Datum: the front face and axis of a lathe turret's tool disc; sizes in mm.

- The cover closes the disc's 270 cavity against chips and flood coolant, and turns with the disc. The cavity's mouth is chamfered 2 deep.
- The disc has sixteen stations. It offers six M5 threads, 12 deep, on a 288 circle, the first in line with a station.
- Openings for the tool clamps begin 154.5 from the axis and must stay free.
- Inside stands a gear head that does not turn. Its grease nipple comes to 3.5 behind the datum, within 60 of the axis. Further out, beyond 110 from the axis, nothing lies nearer than 14.
- A 1 mm thick number ring lies on the cover's front, held by four M3 screws, 10 long, on a 230 circle, each midway between two stations.
- The cover is removed to service the gear head, and may be stuck by then.
- Yearly need: 200.

This is a lid with a seal, plain enough to turn from a slice of C45 bar and drill in a jig. It is blackened.

At 302 mm across it covers the M5 screws and ends 3.5 short of the clamp openings. The plate is 10 thick, and the screws are countersunk so that their heads catch no chips.

A spigot of 269.9 enters the cavity by 9 and centres the cover. Its O-ring groove starts 2.1 in, past the mouth's chamfer, and squeezes a 3.5 cord by 0.5.

The spigot is a ring, open inside 220. A solid one would reach 9 in and strike the grease nipple at 3.5. The ring still lies behind the number ring's M3 holes, where the steel is 19 thick. They can therefore be deep and blind, and let no coolant through.

Two M6 threads between the screws take jacking screws, which press on the disc and lift the cover off its tight seal.

The model, in build123d:

```python
"""Front cover. Origin: the middle of its outer face, 10 in front of the datum; z points rearward, into the disc."""

from build123d import *

PITCH = {3: 0.5, 4: 0.7, 5: 0.8, 6: 1, 8: 1.25, 10: 1.5, 12: 1.75}
CLEAR = {3: 3.4, 4: 4.5, 5: 5.5, 6: 6.6, 8: 9, 10: 11}
GROOVE_DEEP = 3
GROOVE_WIDE = 4.8
DOWN = (0, 0, -1)
STATIONS = 16
CAVITY_D = 270
COVER_D, COVER_T, COVER_PCD, COVER_SPIGOT = 302, 10, 288, 9
DIAL_T = 1
DIAL_PCD = 230
COVER_RING_ID = 220
COVER_SINK = 11.2
COVER_JACK = 6
DIAL_GRIP = 4
DIAL_TAP = (3, 11)


def spot(at, out):
    """A place on a face, its z pointing out of the metal."""
    return Plane(at, z_dir=out).location


def circle(pcd, count, start=0, z=0, out=DOWN):
    """Places on a bolt circle of a round piece; DOWN is its front."""
    return [Rot(0, 0, start + 360 * k / count) * spot((pcd / 2, 0, z), out) for k in range(count)]


COVER_BOLTS, COVER_JACKS, DIAL_BOLTS = (COVER_PCD, 6, 0), (COVER_PCD, 2, 90), (DIAL_PCD, 4, -180 / STATIONS)


def turned(*rows, mode=Mode.ADD):
    """Revolves a closed half section of (diameter, z) about z; a third number chamfers that corner, or rounds it if negative."""
    at, edges, points = [Vector(row[0] / 2, row[1]) for row in rows], [sum(row[2:]) for row in rows], []
    for k, edge in enumerate(edges):
        points += [at[k] + (at[n % len(at)] - at[k]).normalized() * edge for n in (k - 1, k + 1)] if edge > 0 else [at[k]]
    with BuildSketch(Plane.XZ) as half:
        Polygon(*points, align=None)
        for corner, edge in zip(at, edges):
            if edge < 0:
                fillet(half.vertices().sort_by_distance(corner)[0], -edge)
    return revolve(half.sketch, Axis.Z, mode=mode)


def seal_groove(d, z, way, deep=GROOVE_DEEP, wide=GROOVE_WIDE, radius=0):
    """An O-ring's groove in a bore (way 1) or on a shaft (-1)."""
    floor, mouth = d + 2 * way * deep, d - way
    turned((mouth, z - wide / 2), (floor, z - wide / 2, -radius), (floor, z + wide / 2, -radius), (mouth, z + wide / 2), mode=Mode.SUBTRACT)


def drill(places, *steps, point=True):
    """Stepped holes of (diameter, depth); the last step ends in the drill's point."""
    rows, top = [(0, 0)], 0
    for d, depth in steps:
        rows, top = rows + [(d, -top), (d, -depth)], depth
    tool = turned(*rows, (0, -top - 0.3 * steps[-1][0] * point), mode=Mode.PRIVATE)
    add([place * tool for place in places], mode=Mode.SUBTRACT)


def bore(places, *steps):
    drill(places, *steps, point=False)


def tap(places, d, depth):
    drill(places, (d, depth), (round(d - PITCH[d] + 0.01, 1), depth + 3 * PITCH[d]))


spigot, end = CAVITY_D - 0.1, COVER_T + COVER_SPIGOT
with BuildPart() as cover:
    turned((0, 0), (COVER_D, 0, 0.8), (COVER_D, COVER_T), (spigot, COVER_T), (spigot, end, 0.8), (COVER_RING_ID, end), (COVER_RING_ID, COVER_T), (0, COVER_T))
    seal_groove(CAVITY_D, COVER_T + COVER_SPIGOT / 2, -1)
    with Locations(*circle(*COVER_BOLTS)):
        CounterSinkHole(CLEAR[5] / 2, COVER_SINK / 2, COVER_T, 90)
    bore(circle(*COVER_JACKS), (COVER_JACK, COVER_T))  # tapped jacking holes
    tap(circle(*DIAL_BOLTS), *DIAL_TAP)
    drill(circle(*DIAL_BOLTS), (CLEAR[3], DIAL_GRIP - DIAL_T))  # lets the screws stretch

result = cover.part
```
